The moving deck of a shooting rest carries the bag and shifts sideways for aim. Datum: its centre, on the sliding face.

- Rides on a base 73.7 mm wide, between two rails screwed to its long edges. Each rail reaches 1.2 mm inwards; total side play 0.10 mm.
- Runs between stops 198.8 mm apart; travel at least 18 mm.
- Rail screws 10-24 at x ±65.5; stop rod 5/16-18 in one long edge at x 0; all at 6 mm height.
- Deck screws 1/4-20 at x ±25.4 and ±58.5, y ±31.75, and at x ±72 and ±84, y 0. They reach 7.7 mm down.
- Two return springs at y ±30.5, 6 mm high: 9.3 mm across, 73 mm free, 29.4 mm solid, 1.77 N/mm each. Their far seats start 36.9 mm from its end. The pair must give 52 N.
- 100 N down, 185 N end push. Outdoors, oiled. 1,000 a year.

The width follows from the ways: 73.7 + 2 × 1.2 + 0.1 = 76.2 mm. A length of 177.8 mm leaves 21 mm of travel.

The springs settle the rest. Flat-bottomed holes 19.5 mm deep make each spring 56.4 mm long at the start, so the pair gives 2 × 1.77 × 16.6 = 59 N. At full travel they are 35.4 mm long, 6 mm clear of solid. The holes are 9.8 mm across, and a 12 mm plate leaves 1.1 mm of skin above and below them. That is as thin as I would go.

The deck threads run right through, which is easier to tap than blind holes. The edge threads are blind, 12 mm deep.

I mill it from 6061 bar and finish both long edges in one set-up, because they set the side play. Hard anodising protects the sliding face.

The part in OpenSCAD (millimetres):

```openscad
// Slide.

$fn = 96;

INCH = 25.4;
UNC_10 = [4.83, INCH / 24];
UNC_1_4 = [6.35, INCH / 20];
UNC_5_16 = [7.94, INCH / 18];
SLIDE_L = 7 * INCH;
SLIDE_W = 3 * INCH;
SLIDE_T = 12;
RAIL_SCREW_X = 65.5;
SPRING_Y = 30.5;
SPRING_HOLE_D = 9.8;
SPRING_HOLE = 19.5;
BAG_W = 2 * INCH;
BAR_HOLES = [-58.5, -INCH, INCH, 58.5];
BAR_W = (SLIDE_W - BAG_W) / 2;
BAR_Y = (BAG_W + BAR_W) / 2;
SIDE_TAP = 12;  // depth of the threads in the slide's edges
PLATE_SCREWS = [72, 84];
eps = 0.01;

// A blind thread, with its core hole three pitches deeper.
module tapped(x, side, thread, depth) {
    d = thread[0];
    pitch = thread[1];
    core = round((d - pitch) * 10) / 10;
    core_depth = depth + 3 * pitch;
    // local z points from the slide's edge into the material
    translate([x, side * SLIDE_W / 2, SLIDE_T / 2])
        rotate([side * 90, 0, 0])
            rotate_extrude()
                polygon([
                    [0, -eps],
                    [d / 2, -eps],
                    [d / 2, depth],
                    [core / 2, depth],
                    [core / 2, core_depth],
                    [0, core_depth + 0.3 * core],
                ]);
}

BAR_SCREWS = [for (y = [-BAR_Y, BAR_Y], x = BAR_HOLES) [x, y]];
CLAMP_SCREWS = [for (side = [1, -1], x = PLATE_SCREWS) [side * x, 0]];

module spring_holes() {
    for (y = [-SPRING_Y, SPRING_Y])
        translate([-SLIDE_L / 2 - eps, y, SLIDE_T / 2])
            rotate([0, 90, 0])
                cylinder(h = SPRING_HOLE + eps, d = SPRING_HOLE_D);
}

module slide() {
    difference() {
        translate([-SLIDE_L / 2, -SLIDE_W / 2, 0])
            cube([SLIDE_L, SLIDE_W, SLIDE_T]);

        for (p = concat(BAR_SCREWS, CLAMP_SCREWS))
            translate([p[0], p[1], -eps])
                cylinder(h = SLIDE_T + 2 * eps, d = UNC_1_4[0]);

        spring_holes();

        for (side = [-1, 1], x = [-RAIL_SCREW_X, RAIL_SCREW_X])
            tapped(x, side, UNC_10, SIDE_TAP);
        tapped(0, 1, UNC_5_16, SIDE_TAP);
    }
}

slide();
```
